This plate closes the top cell of an electrolyzer stack, passes its 450 A to a copper collector and keeps hot deionised water off that copper; 100 a year. From the centre, two rows of eight 12 mm water channels at 22 mm pitch, y = ±69, and a 6 mm hydrogen channel at (−101, 32.5) continue upward into plastic liners sealed on its top face, the last cell's hydrogen rises from a 5 mm wide bay at (−101, 16.5) into the same hydrogen liner, and 6 mm guide pins pass at (104, 60) and (−104, −45). The collector stands 3.5 mm back from the liners, with a 0.4 mm broken edge, and beside that gap the cell's frame may press from below with an estimated 80 MPa; over each row of water channels the liner is one open slot 12 mm wide, and between the holes the frame presses there too, its mean over the whole cell being 27 MPa; rod sleeves leave 234 × 188 mm of room.

Water, hydrogen and current all pass this plate, and it must bridge the gaps between collector and liners, and the slots in the water liners. Titanium grade 2 conducts and leaves the water clean. Its oxide film resists the current at each contact, though, so both faces are platinised, about 0.5 µm thick, where the cell and the collector touch it. For 100 a year it is laser-cut from sheet, with guide and hydrogen holes drilled.

The gap calls for more than thin sheet. Over 3.5 + 0.4 = 3.9 mm, 80 MPa bends the 6 mm plate to 0.75 × 80 × 3.9² / 6² = 25 MPa. At 1.5 mm it would be 406 MPa, beyond the yield of about 275. The 80 MPa is itself an estimate, to be tested.

The slots in the water liners are the wider span, and set the thickness. Over 12 mm the frame's mean of 27 MPa would bend a 4 mm plate to 0.75 × 27 × 12² / 4² = 182 MPa, which it would bear, but from about 40 MPa it would yield, and 80 MPa would make 540 MPa. So the plate is 6 mm thick, which brings 80 MPa down to 0.75 × 80 × 12² / 6² = 240 MPa. It yields from about 92 MPa, so the pressure between the water holes must be measured too before plates are made. Against a 4 mm plate it raises the collector, the head and the head's pipe connections by 2 mm, which the stack's designer is asked to allow for; the tie rods, 44 mm proud of their nuts, are long enough.

The plate is 224 × 178 mm, 5 mm clear of the sleeves. Its channel holes match the cells at 12 and 6 mm, which leaves flat metal round them for the seals on both faces. A 3 mm opening at (−101, 16.5) lets out the last cell's hydrogen; it lies 1 mm inside the bay's edge, clear of the rubber. Pin holes are 6.2 mm.

The model, in build123d:

```python
"""Upper terminal plate. It closes the last cathode, as a separator would.
Both faces are platinised where the cell and the collector touch them."""

from build123d import *

ROD_PITCH_Y = 65
CELL_L, CELL_W, CELL_CORNER = 224, 178, 7
TERMINAL_T = 6  # it bridges the 12 mm slots in the water liners
SOFT_INSET = 0.5  # membrane and sealing frame stand back from the titanium edges
WATER_HOLE, WATER_HOLES, WATER_PITCH, WATER_Y = 12, 8, 22, 69  # supply and return channels
GAS_HOLE, GAS_X, GAS_Y = 6, -101, ROD_PITCH_Y / 2  # hydrogen channel
GAS_OPENING, GAS_SPAN = 3, 16  # the last cell's hydrogen leaves through this plate: the opening's diameter, and its distance from the hydrogen channel
GAS_OPENING_AT = (GAS_X, GAS_Y - GAS_SPAN)
GUIDE_HOLE = 6.2
GUIDE_HOLE_SOFT = 6.6
GUIDES = [(104, 60), (-104, -45)]  # uneven, so that a layer fits one way only


def cropped_rectangle(length, width, corner):
    with BuildSketch() as outline:
        Rectangle(length, width)
        chamfer(outline.vertices(), corner)
    return outline.sketch


def water_channels():
    return GridLocations(WATER_PITCH, 2 * WATER_Y, WATER_HOLES, 2)


def channel_discs(room=0):
    """The water channels and the hydrogen channel, each wider by so much all round."""
    with BuildSketch() as discs:
        with water_channels():
            Circle(WATER_HOLE / 2 + room)
        with Locations((GAS_X, GAS_Y)):
            Circle(GAS_HOLE / 2 + room)
    return discs.sketch


def cell_outline(soft=False, ported=True):
    """A layer of the cell block with its guide holes and, if ported, the water and hydrogen channels."""
    inset, guide_hole = (SOFT_INSET, GUIDE_HOLE_SOFT) if soft else (0, GUIDE_HOLE)
    with BuildSketch() as outline:
        add(cropped_rectangle(CELL_L - 2 * inset, CELL_W - 2 * inset, CELL_CORNER))
        with Locations(GUIDES):
            Circle(guide_hole / 2, mode=Mode.SUBTRACT)
        if ported:
            add(channel_discs(), mode=Mode.SUBTRACT)
    return outline.sketch


def separator_outline():
    with BuildSketch() as outline:
        add(cell_outline())
        with Locations(GAS_OPENING_AT):
            Circle(GAS_OPENING / 2, mode=Mode.SUBTRACT)
    return outline.sketch


outline = separator_outline()
thickness = TERMINAL_T

with BuildPart() as piece:
    extrude(outline, thickness)

result = piece.part
```
